At a robot's wrist, a 20 mm drive shaft must pass its turn on to a splined shaft in line with it. The wrist is pushed on as a finished unit, so the two must slide together blind. This part connects them. Datum: the drive shaft's front end.

- The drive shaft is hardened, plain and 20.00 across, with a short lead-in cone.
- The splined shaft has 17 involute teeth of module 1, 19 across the tips, and occupies 8 to 31 ahead of the datum.
- From 2 ahead, a hollow shaft with a 28.5 bore surrounds the splined one and turns at another speed.
- Torque 21 N m at peak, reversing; 3,000 rpm.
- The joint to the drive shaft is permanent and has no play.
- 300 a year.

The bore around the splined shaft leaves only 4.75 mm of radius outside its teeth, which is too little for a clamp there. I use a one-piece sleeve of 42CrMo4, 27 across and 61 long, which runs 0.75 clear.

The rear 30 mm is bored 19.97 and pressed on the shaft. With 0.03 of press the pressure is about 70 MPa, and the joint holds over 100 N m against 21.

The front 25 mm has a 15 mm bore with the inner spline. The mouth's chamfer leaves 20.7 mm of full teeth in mesh. They carry 21,000 / (8.5 × 17 × 2 × 20.7) = 3.5 MPa, so they can slide freely. The spline is 19.4 across its outer corners, less than the rear bore, so a broach can be pulled straight through the sleeve. A step of 19.6 separates the two bores. The gap of each spline tooth is 0.02 wider than nominal. The mouth leads the splined shaft in for the blind entry. A chamfer of 0.5 opens the bore only to 16, and the splined shaft is 19 across, so it does not centre the shaft; I make the chamfer 2.3 × 45°, which opens the mouth to 19.6. No chamfer turns the teeth into their gaps, so they can still meet end to end: the wrist must be pushed on lightly while the drive shaft is turned slowly, and within one tooth pitch, 21°, they slip in.

CAD program (CadQuery, mm):

```python
"""Inner sleeve, along z: the drive shaft's front end is at z = 1010, and ahead is +z."""

import math
import cadquery as cq


def polar(radius, angle):
    return radius * math.cos(math.radians(angle)), radius * math.sin(math.radians(angle))


EDGE = 0.5
SPLINE_PLAY = 0.02
MODULE, TEETH = 1, 17
START, FRONT = 980, 1041
OUTSIDE = 27
INSIDE = [(20 - 0.03, 1010), (19.6, 1016), (15, 1041)]  # (diameter, up to z)
MOUTH = 19.6  # diameter to which a 45 degree chamfer opens the front end, to centre the splined shaft


def tooth_points():
    """One involute tooth about angle 0 as (height over the pitch circle, angle)."""
    r = MODULE * TEETH / 2
    base, root = r * math.cos(math.radians(20)), r - 1.25 * MODULE

    def roll(q):
        pressure = math.acos(min(base / q, 1))
        return math.tan(pressure) - pressure

    def half(q):
        return math.degrees((math.pi * MODULE / 2 + SPLINE_PLAY) / (2 * r) + roll(r) - roll(q))

    return [(q - r, half(q)) for q in (root, base, r, r + MODULE)]


def spline_section():
    """The corners of the broach for an inner spline."""
    flank = [(MODULE * TEETH / 2 + h + 0.2 * (h > 0), a) for h, a in tooth_points()]
    return [polar(r, 360 * k / TEETH + way * a) for k in range(TEETH) for way in (-1, 1) for r, a in flank[::-way]]


outer = OUTSIDE / 2
(rear, rear_end), (middle, middle_end), (bore, _) = [(d / 2, z) for d, z in INSIDE]
step = rear - middle

profile = [
    (outer - EDGE, START),
    (outer, START + EDGE),
    (outer, FRONT - EDGE),
    (outer - EDGE, FRONT),
    (MOUTH / 2, FRONT),  # the mouth's chamfer
    (bore, FRONT - (MOUTH / 2 - bore)),
    (bore, middle_end + EDGE),
    (bore + EDGE, middle_end),
    (middle, middle_end),
    (middle, rear_end + step),
    (rear, rear_end),
    (rear, START + EDGE),
    (rear + EDGE, START),
]

broach = (
    cq.Workplane("XY", origin=(0, 0, START))
    .polyline(spline_section())
    .close()
    .extrude(FRONT - START)
)

result = (
    cq.Workplane("XZ")
    .polyline(profile)
    .close()
    .revolve(360, (0, 0, 0), (0, 1, 0))
    .cut(broach)
)
```
